Design the upper half of a lifting blade for drone rotors that turn anticlockwise seen from above, at 3,000 rpm in hover and 3,800 at most. With x running outward from the blade's pivot, the finished root turns on an 8 mm bolt shoulder between two 32 mm low-friction washers 14.5 mm apart, the tip is at x = 495, and a separate underside piece, to be joined permanently, fills the lower half of the root out to x = 54 and then the front 72% of the chord's underside to x = 445. The joined blade, about 160 g, pulls 6.3 kN at full speed and lifts 165 N; it must not flutter, it gets wet with spray, and 1,200 of this half are needed a year.

A twisted surface at 1,200 a year suits injection moulding, and PA6-GF30 gives stiffness and can be welded to an underside of the same material.

Against flutter the blade needs a deep, light section that resists twisting. It is 10 mm deep as far as x = 145, where the chord is 78 mm and the pitch 11.5 degrees, and tapers to a tip 35 mm wide and 3.5 mm thick at 4 degrees. This half is hollowed from below as far as x = 365. Its skin is 2.5 mm thick from x = 48 to 145, but only about 1.6 mm in the neck near x = 34 and 1.7 mm at the hollow's outer end. The rear of the chord and the last 50 mm are whole on this piece, so beyond x = 54 the trailing edge and the tip have no joint line. The joined blade's mass lies about 42% of the chord behind the leading edge and its lift at about 25%, which favours flutter. Stiffness alone must prevent it, and water softens PA6, so a soaked blade must run at 4,400 rpm without flutter before any flies.

The root is a 33 mm disc with an 8.2 mm eye and a ring-shaped core that thins it for moulding. A recess 25 mm across and 0.5 mm deep makes the washer rub on the rim alone, where friction steadies the blade best.

The model, in CadQuery:

```python
"""Anticlockwise blade."""

import math
import cadquery as cq

BLADE_TIP = 540
PIVOT_X = 45
PIVOT_D = 8
ROOT_D = 33
ROOT_T = 14.5
ROOT_RECESS = (25, 0.5)                                                           # the washers brake on the root's rim alone
BLADE_ROWS = [(0, -15, 15, 10, 0, 0), (20, -18, 19, 10, 0, 0), (48, -19, 28, 10, 1.2, 10), (145, -23, 55, 10, 2.4, 11.5), (BLADE_TIP - PIVOT_X, -14, 21, 3.5, 0.5, 4)]
BLADE_EDGE = 0.8                                     # thickness of the leading and trailing edges
BLADE_SKIN, HOLLOW_END, ROOT_CORE = 2.5, 365, (7.6, 13, 4)      # too deep to mould solid: a back and a belly, welded; both have the root's eye
BELLY_X, BELLY_SHARE = (54, 445), 0.72               # the belly lies in a step of the back: from and to, and its share of the chord


def lathe(points):
    """A lathe section (radius, height) turned about Z."""
    return cq.Workplane("XZ").polyline(points).close().revolve(360, (0, 0, 0), (0, 1, 0))


def block(x, y, z):
    """A box between the given limits."""
    return cq.Workplane("XY").box(x[1] - x[0], y[1] - y[0], z[1] - z[0], centered=False).translate((x[0], y[0], z[0]))


def both(size):
    return (-size / 2, size / 2)


def blade_point(row, share, lift):
    """A point of a blade's section: a share of the chord behind the leading edge, and above the chord."""
    x, nose, tail, _, _, angle = row
    y = nose + share * (tail - nose)
    return cq.Vector(x, y, lift - y * math.tan(math.radians(angle)))


SHARES = (0, 0.03, 0.1, 0.2, 0.35, 0.5, 0.65, 0.8, 0.92, 1)
NECK_FULLNESS, FOIL_FULLNESS = (0, 0.42, 0.76, 0.95, 1, 1, 1, 0.9, 0.6, 0), (0, 0.52, 0.86, 1, 0.93, 0.72, 0.48, 0.26, 0.1, 0)


def camber_point(row, share, lift=0.0):
    return blade_point(row, share, 4 * row[4] * share * (1 - share) + lift)


def half_depths(row):
    return [(BLADE_EDGE + f * (row[3] - BLADE_EDGE)) / 2 for f in (FOIL_FULLNESS if row[5] else NECK_FULLNESS)]


def aerofoil(row):
    top, under = ([camber_point(row, s, side * deep) for s, deep in zip(SHARES, half_depths(row))] for side in (1, -1))
    steps = [math.sqrt(s) for s in SHARES]
    return cq.Wire.assembleEdges([
        cq.Edge.makeSpline(top, parameters=steps),
        cq.Edge.makeLine(top[-1], under[-1]),
        cq.Edge.makeSpline(under, parameters=steps),
        cq.Edge.makeLine(under[0], top[0]),
    ])


def blade_side(side, half_w=90, half_h=50):
    """All that lies above or below the camber line, which twists with the blade."""
    sections = []
    for row in ((-half_h, *BLADE_ROWS[0][1:]), *BLADE_ROWS[1:], (BLADE_TIP, *BLADE_ROWS[-1][1:])):
        line = [camber_point(row, k / 4) for k in range(5)]
        rim = [cq.Vector(row[0], y, z) for y, z in ((half_w, line[-1].z), (half_w, side * half_h), (-half_w, side * half_h), (-half_w, line[0].z))]
        sections.append(cq.Wire.makePolygon(line + rim, close=True))
    return cq.Workplane(obj=cq.Solid.makeLoft(sections, True))


def blade_hollow(side):
    """The room inside the back or the belly, and the ring that cores its root."""
    sections, (inner, outer, deep) = [], ROOT_CORE
    for row in BLADE_ROWS:
        roof = [(SHARES[k], half_depths(row)[k] - BLADE_SKIN) for k in ((2, 3, 4, 5) if row[5] else (2, 3, 6, 7))]
        mouth = [camber_point(row, s, -side) for s in (roof[-1][0] + 0.02, roof[0][0] - 0.02)]
        sections.append(cq.Wire.makePolygon([camber_point(row, s, side * max(lift, 0.2)) for s, lift in roof] + mouth, close=True))
    return (
        cq.Workplane(obj=cq.Solid.makeLoft(sections, True))
        .cut(block((HOLLOW_END, BLADE_TIP), both(4 * ROOT_D), both(4 * ROOT_D)))
        .cut(lathe([(0, -side * 2), (ROOT_D / 2 - 0.4, -side * 2), (ROOT_D / 2, side * ROOT_T), (0, side * ROOT_T)]))
        .union(lathe([(inner, -side), (outer, -side), (outer - 0.2, side * deep), (inner + 0.2, side * deep)]))
    )


def blade_form():
    top, (recess_d, recess) = ROOT_T / 2, ROOT_RECESS
    rim = ROOT_D / 2 - top * math.tan(math.radians(1))
    root = lathe([
        (0, recess - top), (recess_d / 2, recess - top), (recess_d / 2, -top), (rim, -top),
        (ROOT_D / 2, 0),
        (rim, top), (recess_d / 2, top), (recess_d / 2, top - recess), (0, top - recess),
    ])
    return (
        cq.Workplane(obj=cq.Solid.makeLoft([aerofoil(row) for row in BLADE_ROWS], True))
        .union(root)
        .cut(cq.Workplane("XY").circle((PIVOT_D + 0.2) / 2).extrude(top, both=True))
    )


def belly_room():
    step = [(row[0], blade_point(row, BELLY_SHARE, 0).y) for row in BLADE_ROWS[2:]]
    return (
        cq.Workplane("XY")
        .polyline([*step, (step[-1][0], -ROOT_D), (step[0][0], -ROOT_D)])
        .close()
        .extrude(ROOT_D, both=True)
        .union(block((-ROOT_D, BELLY_X[0]), both(4 * ROOT_D), both(2 * ROOT_D)))
        .cut(block((BELLY_X[1], BLADE_TIP), both(4 * ROOT_D), both(4 * ROOT_D)))
        .intersect(blade_side(-1))
    )


def make_clockwise_blade():
    return blade_form().cut(belly_room()).cut(blade_hollow(1))


# A plain mirror image of the clockwise blade; rotors of both hands let the torques cancel
result = make_clockwise_blade().mirror("XZ")
```
